This link joins a robot's shoulder to its upper arm. Datum: where the roll axis (x) crosses the arm's axis (z, up).

- Roll drive: 56 across, 68 long, slid in from +x. Its mounting face is at x = −25, with a 40 pilot and eight M3 threads on 48. Its output is bolted to an ear of radius 33 at x = −34.
- Arm drive: its output face is at z = −44, with a 12 spigot 3 high, two 3 mm dowels and eight M3 threads on 23. The drive comes up from below, and its 60 mm tube begins at z = −43. The tube's top has a 40 bore.
- A cover of 67 closes the end at x = 43.5 with three M2 screws on 61.5.

Loads: 38 N m in roll, 25 N m in twist. Any access opening must be closable and must drain. 120 a year.

A drum round one drive has to flow into a round neck for the other. Milling that from solid would waste most of the block, so it is investment-cast in A356-T6. Only the seats, flange and holes are machined.

The drum is 66 across with a bore of 57. That leaves 0.5 mm round the drive and a 4.5 mm wall. A 5 mm web carries the pilot and the M3 screws. The drum ends at x = −33, 1 mm from the ear.

The neck runs out to 60, flush with the tube and 1 mm above it. A 36 mm boss goes on down to the arm drive's output.

That drive hides its own screws from below, so they go in from above, through a 30 mm well down to a 6 mm floor. The heads reach 14.25 from the axis and just fit. The well's mouth widens to 33 to seat a plug, and a 3 mm hole at the floor drains it.

The part in CadQuery (millimetres):

```python
"""Shoulder barrel."""

import math
import cadquery as cq

LEAD_IN = 0.4
PITCH = {2: 0.4, 2.5: 0.45, 3: 0.5, 4: 0.7, 5: 0.8, 6: 1, 8: 1.25}
CLEAR = {2: 2.4, 2.5: 2.9, 3: 3.4, 4: 4.5, 5: 5.5, 6: 6.6, 8: 9}
PILOT_HEIGHT = 3
PIN_ANGLES = (0, 180)
SMALL = dict(outside=56, length=68, wall=5, pilot=40, spigot=12, mount_screw=3, mount_circle=48, mount_count=8,
             out_screw=3, out_places=10, out_circle=23)
BODY_PLAY = 0.5  # round a drive's housing
BARREL = 33
EAR_FACE = 34
JOINT_CAP_SCREW = 2
WELL, WELL_FLOOR, WELL_PLUG, WELL_LEDGE, DRAIN = 30, 6, 33, 26, 3  # in the shoulder's barrel, over the twist screws
TWIST_Z = -44
ARM_TUBE = 60
SHOULDER_NECK = [(-4, 33, 32, 3.4, 2), (-18, 32, 31.5, 2.8, 1), (-30, 31, 30.5, 2.2, 0), (-42, ARM_TUBE / 2, ARM_TUBE / 2, 2, 0)]


def polar(radius, angle):
    return radius * math.cos(math.radians(angle)), radius * math.sin(math.radians(angle))


def bored(d, depth):
    """A cutter for a seat with a flat shoulder and a lead-in, going up from the origin."""
    r = d / 2
    return (
        cq.Workplane("XZ")
        .polyline([(0, 0), (r + LEAD_IN, 0), (r, LEAD_IN), (r, depth), (0, depth)])
        .close()
        .revolve(360, (0, 0), (0, 1))
    )


def oval(z, half_a, half_b, fullness=2.0, x=0):
    """A smooth closed section: an ellipse at fullness 2, nearly square at 6."""
    points = []
    for angle in range(-90, 270, 15):
        u, v = polar(1, angle)
        s = (abs(u) ** fullness + abs(v) ** fullness) ** (1 / fullness)
        points.append(cq.Vector(x + half_a * u / s, half_b * v / s, z))
    edge = cq.Edge.makeSpline(points, periodic=True, parameters=list(range(len(points) + 1)))
    return cq.Wire.assembleEdges([edge])


BARREL_FACE = SMALL["wall"] + SMALL["mount_screw"] + 1 - EAR_FACE
BARREL_END = BARREL_FACE + SMALL["length"] + 0.5
JOINT_CAP_CIRCLE, JOINT_CAP_ANGLES = BARREL + SMALL["outside"] / 2 + BODY_PLAY, (60, 180, 300)
WALL_FACE = BARREL_FACE - SMALL["wall"]

# The drum round a small drive, flowing into a neck below it
neck = cq.Workplane(obj=cq.Solid.makeLoft([oval(*row) for row in SHOULDER_NECK]))
foot = cq.Workplane("XY", origin=(0, 0, TWIST_Z)).circle(18).extrude(SHOULDER_NECK[-1][0] - TWIST_Z)
body = (
    cq.Workplane("YZ", origin=(1 - EAR_FACE, 0, 0))
    .circle(BARREL)
    .extrude(BARREL_END - (1 - EAR_FACE))
    .union(neck)
    .union(foot)
)

# Tapped holes for the joint cap
core = JOINT_CAP_SCREW - PITCH[JOINT_CAP_SCREW]
thread_end = BARREL_END - 5
core_end = thread_end - 2 * PITCH[JOINT_CAP_SCREW]
tapped = (
    cq.Workplane("XY")
    .polyline([
        (BARREL_END, 0),
        (BARREL_END, JOINT_CAP_SCREW / 2),
        (thread_end, JOINT_CAP_SCREW / 2),
        (thread_end, core / 2),
        (core_end, core / 2),
        (core_end - core / 2 / math.tan(math.radians(59)), 0),
    ])
    .close()
    .revolve(360, (0, 0), (1, 0))
)
for angle in JOINT_CAP_ANGLES:
    y, z = polar(JOINT_CAP_CIRCLE / 2, angle - 90)
    body = body.cut(tapped.translate((0, y, z)))

# Room for the drive, and the recess on the other side of its wall
room = (
    cq.Workplane("YZ", origin=(BARREL_FACE, 0, 0))
    .circle(SMALL["outside"] / 2 + BODY_PLAY)
    .extrude(BARREL_END - BARREL_FACE)
)
recess = (
    cq.Workplane("YZ", origin=(-EAR_FACE, 0, 0))
    .circle(SMALL["outside"] / 2)
    .extrude(WALL_FACE + EAR_FACE)
    .faces(">X")
    .edges()
    .fillet(0.8)
)
pilot = (
    bored(SMALL["pilot"], SMALL["wall"])
    .rotate((0, 0, 0), (0, 1, 0), -90)
    .translate((BARREL_FACE, 0, 0))
)
mount_holes = (
    cq.Workplane("YZ", origin=(WALL_FACE, 0, 0))
    .polarArray(SMALL["mount_circle"] / 2, 180 / SMALL["mount_count"], 360, SMALL["mount_count"])
    .circle(CLEAR[SMALL["mount_screw"]] / 2)
    .extrude(SMALL["wall"])
)
body = body.cut(room).cut(recess).cut(pilot).cut(mount_holes)

for wide, z in ((WELL, TWIST_Z + WELL_FLOOR), (WELL_PLUG, WELL_LEDGE)):  # the twist screws go in from above
    body = body.cut(cq.Workplane("XY", origin=(0, 0, z)).circle(wide / 2).extrude(BARREL + 1 - z))

drain = (
    cq.Workplane("YZ", origin=(-BARREL, 0, TWIST_Z + WELL_FLOOR + DRAIN / 2 - 0.2))
    .circle(DRAIN / 2)
    .extrude(BARREL - WELL / 2 + 0.5)
)
body = body.cut(drain)

# Pilot, two dowel holes and bolt circle for the twist module's output
body = body.cut(bored(SMALL["spigot"], PILOT_HEIGHT + 0.5).translate((0, 0, TWIST_Z)))
for angle in PIN_ANGLES:
    x, y = polar(SMALL["out_circle"] / 2, angle)
    body = body.cut(bored(SMALL["out_screw"], WELL_FLOOR).translate((x, y, TWIST_Z)))

out_angles = [k * 360 / SMALL["out_places"] for k in range(SMALL["out_places"]) if k % (SMALL["out_places"] // 2)]
out_holes = (
    cq.Workplane("XY", origin=(0, 0, TWIST_Z))
    .pushPoints([polar(SMALL["out_circle"] / 2, a) for a in out_angles])
    .circle(CLEAR[SMALL["out_screw"]] / 2)
    .extrude(WELL_FLOOR)
)

result = body.cut(out_holes)
```
